Design the link between a welding robot's roll joint and its wrist fork. Both neighbours present the same face, Ø140, and the faces stand 287 mm apart, square to one axis. Each has a recess Ø96 and 4 deep, eight M6 threads on Ø124, and a radial slot for a 5 mm dowel at radius 62, midway between two threads. The slots lie on the same side, and set the wrist's angle to the joint.

Four motor cables run through the middle. The link sees up to 490 N m of bending and 98 N m of twist, and its weight hangs far out on the arm. People handle it during service, in a dusty shop with weld spatter. Quantity: 300 a year.

Weight far out costs torque at every joint behind it, so I choose aluminium A356, heat treated to T6. A sand casting on a core gives flanges and waist in one piece; only the ends are turned and drilled.

The waist is Ø100 outside and Ø86 inside. Its section modulus is 44,500 mm³, so 490 N m makes 11 N/mm². The wall of about 7 mm is there for stiffness and for sound casting. The core is widest near the ends, at Ø92, and narrows toward the middle.

Each flange is Ø140 and 12 thick with eight clearance holes. Bending loads the worst M6 screw with about 4 × 490 / (8 × 0.124) = 2 kN. Behind the flange the body is Ø111, which leaves 1.5 mm beside a 10 mm screw head. Pilots 3 long centre both ends, and one dowel hole in each flange sets the angle. The flange edges are broken by 0.4 to 0.5 for the fitter's hands. The Ø86 bore is broken by 0.5 at both ends too, since a sharp edge there can cut a hand or a cable as it is drawn through.

CAD program (CadQuery, mm):

```python
"""Forearm tube."""

import cadquery as cq

CLEAR = {3: 3.4, 4: 4.5, 5: 5.5, 6: 6.6, 8: 9, 10: 11, 16: 18}
EDGE_BREAK = 0.4  # on the cut edges of castings that a hand meets
FIT = 0.03  # a pilot's radius is this much under its seat's
POINT = 0.3  # a 118 degree drill point, in diameters
LINK_DOWEL = (5, 12, 7)
FOREARM = 750
J4_NOSE = -124
RING_TO = 17 - J4_NOSE
TUBE_FLANGE = 140
TUBE_CIRCLE = 124
TUBE_PILOT = 96
TUBE_BORE = 86
FORK_BACK = 322
TUBE_LENGTH, TUBE_D, TUBE_WALL, TUBE_FLANGE_T = FOREARM - FORK_BACK - RING_TO, 104, 7, 12


def forearm_tube_body():
    """Waisted between two flanges, each with a pilot."""
    bore, pilot, flange = TUBE_BORE / 2, TUBE_PILOT / 2 - FIT, TUBE_FLANGE / 2
    near = [
        (bore, 17),
        (bore, -2.5),
        (bore + 0.5, -3),
        (pilot - 0.5, -3),
        (pilot, -2.5),
        (pilot, 0),
        (flange - 0.5, 0),
        (flange, 0.5),
        (flange, TUBE_FLANGE_T - EDGE_BREAK),
        (flange - EDGE_BREAK, TUBE_FLANGE_T),
        (TUBE_D / 2 + 3.5, TUBE_FLANGE_T),
        (TUBE_D / 2 + 3.5, TUBE_FLANGE_T + 4),
        (TUBE_D / 2 + 2, TUBE_FLANGE_T + 10),
    ]
    far = [(r, TUBE_LENGTH - z) for r, z in near]
    inside = [
        (bore + 3, TUBE_LENGTH - 30),
        (TUBE_D / 2 - 2 - TUBE_WALL, TUBE_LENGTH / 2),
        (bore + 3, 30),
    ]
    return (
        cq.Workplane("XZ")
        .polyline(near)
        .threePointArc((TUBE_D / 2 - 2, TUBE_LENGTH / 2), far[-1])
        .polyline(far[-2::-1] + inside, includeCurrent=True)
        .close()
        .revolve(360, (0, 0), (0, 1))
    )


def dowel_hole():
    """A reamed hole up from the XY plane, with the drill point at its end."""
    d, _, depth = LINK_DOWEL
    drill = d - 0.2
    return (
        cq.Workplane("XZ")
        .polyline([(0, 0), (d / 2, 0), (d / 2, depth), (drill / 2, depth), (0, depth + POINT * drill)])
        .close()
        .revolve(360, (0, 0), (0, 1))
    )


near_dowel = dowel_hole().translate((-TUBE_CIRCLE / 2, 0, 0))
far_dowel = near_dowel.mirror("XY", (0, 0, TUBE_LENGTH / 2))

result = (
    forearm_tube_body()
    .faces(">Z")
    .workplane(origin=(0, 0, 0))
    .polarArray(TUBE_CIRCLE / 2, 22.5, 360, 8)
    .hole(CLEAR[6])
    .cut(near_dowel)
    .cut(far_dowel)
)
```
